Each rotor needs two of these, so 6,000 a year. They close the ends of a four-pole magnet rotor and keep the magnets from creeping along the shaft.

The shaft's seat is 6.025 across. Round the rotor goes a thin steel sleeve with a bore of 18.9 and a wall of 0.3, whose ends will be rolled inwards over your part. There is room for 2 mm of thickness at each end; the shaft's shoulder will be set to suit.

Two things to watch. Field sensors behind the rear end read the magnets through this part. And the finished rotor, which runs at up to 4,900 rpm, is balanced by taking metal off here.

A steel ring would short the magnets' field at their ends and hide it from the sensors, so the ring is brass. C360 also turns quickly from bar and is easily drilled for balancing.

The outside is 18.9, which fills the sleeve and centres it. The 6.0 bore is a press fit on the 6.025 seat, so the ring holds itself while the sleeve goes on.

At 1.5 thick it stays inside the 2 mm allowed and still has metal to spare for balancing. All four edges have a 0.3 chamfer. On the outside, the sleeve's end is rolled over it; in the bore, it leads the ring onto the shaft. Both faces are alike, so the ring fits either end and can't be put on the wrong way round.

The model, in build123d:

```python
"""End ring."""

from build123d import *

LEAD_IN = 0.3
SEAT_D = 6
SLEEVE_D, SLEEVE_T, RING_T = 19.5, 0.3, 1.5
SLEEVE_BORE = SLEEVE_D - 2 * SLEEVE_T


def turned(*points):
    """The half section, in radius and length, of a round piece."""
    with BuildSketch(Plane.XZ) as half:
        Polygon(*points, align=None)
    return half.sketch


def ring_section(bore, outside, start, end, lead=LEAD_IN):
    """The half section of a ring with a lead-in on all four edges."""
    r, big = bore / 2, outside / 2
    return turned((r + lead, start), (big - lead, start), (big, start + lead), (big, end - lead),
                  (big - lead, end), (r + lead, end), (r, end - lead), (r, start + lead))


with BuildPart() as ring:
    revolve(ring_section(SEAT_D, SLEEVE_BORE, 0, RING_T), Axis.Z)

result = ring.part
```
